- Joins the rod of a spring balancer to a pin on a robot's lower arm.
- Datum: the pin's axis and the face of the arm's lug.
- Bearing on the pin: 35 x 72 x 27 mm, starting 8 mm from the lug. A 60 mm spacer foot fills the first 6 mm. The eye must turn freely past the lug.
- A cap closes the outer side: 100 mm across, 72 mm spigot 17 long that holds the bearing, four M5 on an 86 mm circle.
- Rod: 40 mm, its end ground square, 85 mm from the pin's axis; its axis is 22 mm from the lug. An M20 stud joins it, with 26 mm for the eye.
- Pull: up to 13 kN, changing with every stroke of the arm.
- 200 a year.

Everything lies in one flat piece, so I cut it from 50 mm S355 plate; a casting would need a pattern for a simple outline. The eye is 104 mm across, which leaves metal outside the cap's screws. Beside the bearing the two walls have about 1,660 mm² together, so 13 kN gives only 8 MPa.

The eye stands 2 mm off the lug. A 6 mm lip on that side stops the bearing's outer ring, and the cap's spigot holds it from the other. The lip's bore is 62 mm, to pass the spacer's 60 mm foot.

The thread lies 20 mm from the lipped face, within half a millimetre of the bearing's middle, so the pull hardly bends the rod. The neck is milled flat at 85 mm, parallel to the bearing's axis. The rod's end seats fully on it, and the stud sees tension rather than bending. The M20 thread is 30 mm deep and stops short of the bearing's bore.

The model, in CadQuery:

```python
"""Balancer eye. Z is the pin's axis and points away from the arm's lug; Z = 0 is the lipped face, 2 mm off the lug. The rod lies toward +X."""

from math import acos, atan2, cos, degrees, hypot, radians, sin, tan
import cadquery as cq


def polar(centre, r, angle):
    return (centre[0] + r * cos(radians(angle)), centre[1] + r * sin(radians(angle)))


O = (0, 0)
PITCH = {5: 0.8, 20: 2.5}
TAP_DRILL = {5: 4.2, 20: 17.5}
STOCK = 3
LEAD = 1
SEAT = 72
LIP = 62
EYE_R, EYE_W, EYE_LIP, EYE_GAP = 52, 50, 6, 2
CAP_PCD = 86
EAR_BACK = 176
BALANCER_Z = 154
EYE_NECK = 85
EYE_AXIS = EAR_BACK - EYE_GAP - BALANCER_Z  # the rod's axis, from the eye's lipped face
CORNER_X, CORNER_Y, CORNER_R = EYE_NECK + STOCK - 6, 20, 6


def tapped(d, depth):
    """A tapped hole's room: its mouth is at Z = 0 and it runs down -Z."""
    r, core = d / 2, TAP_DRILL[d] / 2
    deep = depth + 3 * PITCH[d]  # how deep the drill goes at full diameter before the tap
    point = core / tan(radians(59))
    return (
        cq.Workplane("XZ")
        .polyline([(0, 1), (r, 1), (r, -depth), (core, -depth), (core, -deep), (0, -deep - point)])
        .close()
        .revolve(360, (0, 0), (0, 1))
    )


def balancer_eye_outline():
    """The eye's round and the neck's two corners, joined by tangents."""
    lower, upper = (CORNER_X, -CORNER_Y), (CORNER_X, CORNER_Y)
    normal = degrees(atan2(-CORNER_Y, CORNER_X) - acos((EYE_R - CORNER_R) / hypot(CORNER_X, CORNER_Y)))
    return (
        cq.Workplane("XY")
        .moveTo(*polar(O, EYE_R, normal))
        .lineTo(*polar(lower, CORNER_R, normal))
        .threePointArc(polar(lower, CORNER_R, normal / 2), polar(lower, CORNER_R, 0))
        .lineTo(*polar(upper, CORNER_R, 0))
        .threePointArc(polar(upper, CORNER_R, -normal / 2), polar(upper, CORNER_R, -normal))
        .lineTo(*polar(O, EYE_R, -normal))
        .threePointArc((-EYE_R, 0), polar(O, EYE_R, normal))
        .close()
    )


part = balancer_eye_outline().extrude(EYE_W)

# The seat of the rod's bearing, which opens to +Z
part = (
    part.faces(">Z")
    .workplane(origin=(0, 0, EYE_W))
    .cboreHole(LIP, SEAT, EYE_W - EYE_LIP)
    .faces(">Z")
    .edges(cq.selectors.RadiusNthSelector(1))
    .chamfer(LEAD)
)

# The cap's screws
cap_hole = tapped(5, 12)
for angle in (45, 135, 225, 315):
    x, y = polar(O, CAP_PCD / 2, angle)
    part = part.cut(cap_hole.translate((x, y, EYE_W)))

# The rod's ground end seats on the neck's milled face
part = part.cut(
    cq.Workplane("XY", origin=(EYE_NECK, 0, -1))
    .box(STOCK + 1, 84, EYE_W + 2, centered=(False, True, False))
)
part = part.cut(
    tapped(20, 30).rotate((0, 0, 0), (0, 1, 0), 90).translate((EYE_NECK, 0, EYE_AXIS))
)

result = part
```
